Design the body of the wheel that turns a robot's steel track at its rear corner. The wheel rolls on the backs of the track's cleats, on two rubber rings, with the chain running between them.

Measured from the wheel's mid-plane:
- Rings: 220 mm outside, 168.3 mm hole, 20 mm wide, lying 24.5 to 44.5 mm out on each side.
- Chain: 19.6 mm wide, standing 17.7 mm above the cleats' backs. Its tabs, 1.6 mm thick, reach 24.5 mm out. At the joining link an M5 button head, 9.5 mm across and 2.75 mm high, stands on each tab, 15.9 mm out.
- The body must not touch chain or tabs until the rings are flattened by 9 mm.
- Hub: aluminium, 54 mm barrel, 80 mm flange seated 30 mm out, three M6 screws on a 68 mm circle.
- Frame plates: 58 mm out on each side.
- Load: 6 kN at the rim when the robot drops off a kerb.
- Wet, muddy. 12 a year.

At this diameter weight counts, so I turn the body from nylon rod: aluminium would weigh 2.4 times as much. Nylon swells when wet, so a press fit alone could creep. Three M6 threads, 21 mm deep, tie it to the hub's flange.

The clearances set the rim. The groove is 22 mm wide, and its floor is at 166.7 mm diameter: 110 − 17.7 − 9 = 83.3 mm radius. The guide flanges beside it are 193 mm across. At 198.8 mm they would have the same 9 mm over the tabs, but over the joining link's screw heads only 6.25 mm, 2.75 mm too little. At 193 mm the heads have 110 − 1.6 − 2.75 − 96.5 = 9.15 mm, and the flanges still overlap the chain's plates by 4.2 mm and guide it. The ring seats are 170 mm, so the rubber is stretched by 1%, and 3 mm lips keep it from walking off.

The web is 60 mm wide. Each ring's centre then lies only 4.5 mm outside it, and the rim hardly bends. On the hub 6,000 / (54 × 60) gives 1.9 MPa, which is little for nylon. Six 30 mm holes lighten the web.

CAD program (FreeCAD, mm):

```python
"""Rear idler."""

import math
import FreeCAD as App
import Part
from FreeCAD import Vector

CHAIN_PLATE, CHAIN_HEIGHT = 1.6, 14.7  # ISO 606 10B-1, straight plates
PITCH = {3: 0.5, 4: 0.7, 5: 0.8, 6: 1, 8: 1.25, 10: 1.5, 12: 1.75}
CLEAT_SEAT = 10.3
TAB_SPAN = 49
TAB_HEAD_H = 2.9  # the joining link's M5 button heads stand 2.75 on its tabs; 0.15 to spare
IDLER_D = 220
WHEEL_W = 98
IDLER_WEB = 60
IDLER_DISH = (146, 152)
IDLER_HOLES, IDLER_HOLE_D, IDLER_HOLE_R = 6, 30, 56
TYRE_FROM = TAB_SPAN / 2
TYRE_W = 20
TYRE_LIP = 3
IDLER_SEAT = 170
IDLER_GIVE = 9
WHEEL_GROOVE = 22
WHEEL_HUB_D = 54
WHEEL_HUB_FIT = 0.09
WHEEL_HUB_SCREWS, WHEEL_HUB_PCD, WHEEL_HUB_TAPPED = 3, 68, 21


def sin(a):
    return math.sin(math.radians(a))


def cos(a):
    return math.cos(math.radians(a))


def circle(d, count, start=0):
    return [(d / 2 * cos(start + 360 * k / count), d / 2 * sin(start + 360 * k / count)) for k in range(count)]


def section(*points):
    """Half the section of a turned piece from (diameter, z) corners; a negative third number chamfers that corner."""
    spots, corners = [Vector(p[0] / 2, 0, p[1]) for p in points], []
    for k, (p, here) in enumerate(zip(points, spots)):
        if len(p) > 2:
            back, on = (spots[k - 1] - here).normalize(), (spots[(k + 1) % len(spots)] - here).normalize()
            corners += [here + back * -p[2], here + on * -p[2]]
        else:
            corners.append(here)
    return Part.Face(Part.makePolygon(corners + corners[:1]))


def tap_hole(d, deep):
    """Half the section of a blind tapped hole that goes down from z = 0."""
    core, drilled = d - PITCH[d], deep + 3 * PITCH[d]
    return section((0, 0), (d, 0), (d, -deep), (core, -deep), (core, -drilled), (0, -drilled - 0.3 * core))


def blind_thread(d, deep):
    return tap_hole(d, deep).revolve(Vector(0, 0, 0), Vector(0, 0, 1), 360)


WHEEL_HUB_HOLES = circle(WHEEL_HUB_PCD, WHEEL_HUB_SCREWS, 30)


def wheel_rim(d, seat, give):
    """The corners of a rim from its side inward: lip, tyre seat, guide flange, and the groove that straddles the chain."""
    lip, flange, floor = seat + 2 * TYRE_LIP, d - 2 * (CHAIN_PLATE + TAB_HEAD_H + give), d - 2 * (CLEAT_SEAT + give) - CHAIN_HEIGHT
    return [(lip, WHEEL_W / 2, -1.5), (lip, TYRE_FROM + TYRE_W), (seat, TYRE_FROM + TYRE_W), (seat, TYRE_FROM), (flange, TYRE_FROM, -1),
            (flange, WHEEL_GROOVE / 2, -1), (floor, WHEEL_GROOVE / 2)]


def other_side(half):
    return [(p[0], -p[1], *p[2:]) for p in half[::-1]]


half = [(WHEEL_HUB_D - WHEEL_HUB_FIT, IDLER_WEB / 2, -1), (IDLER_DISH[0], IDLER_WEB / 2), (IDLER_DISH[1], WHEEL_W / 2), *wheel_rim(IDLER_D, IDLER_SEAT, IDLER_GIVE)]
idler = section(*half, *other_side(half)).revolve(Vector(0, 0, 0), Vector(0, 0, 1), 360)
holes = [Part.makeCylinder(IDLER_HOLE_D / 2, WHEEL_W, Vector(x, y, -WHEEL_W / 2)) for x, y in circle(2 * IDLER_HOLE_R, IDLER_HOLES)]
threads = [blind_thread(6, WHEEL_HUB_TAPPED).translated(Vector(x, y, IDLER_WEB / 2)) for x, y in WHEEL_HUB_HOLES]
idler = idler.cut(holes + threads)

result = idler
Part.show(result)
```
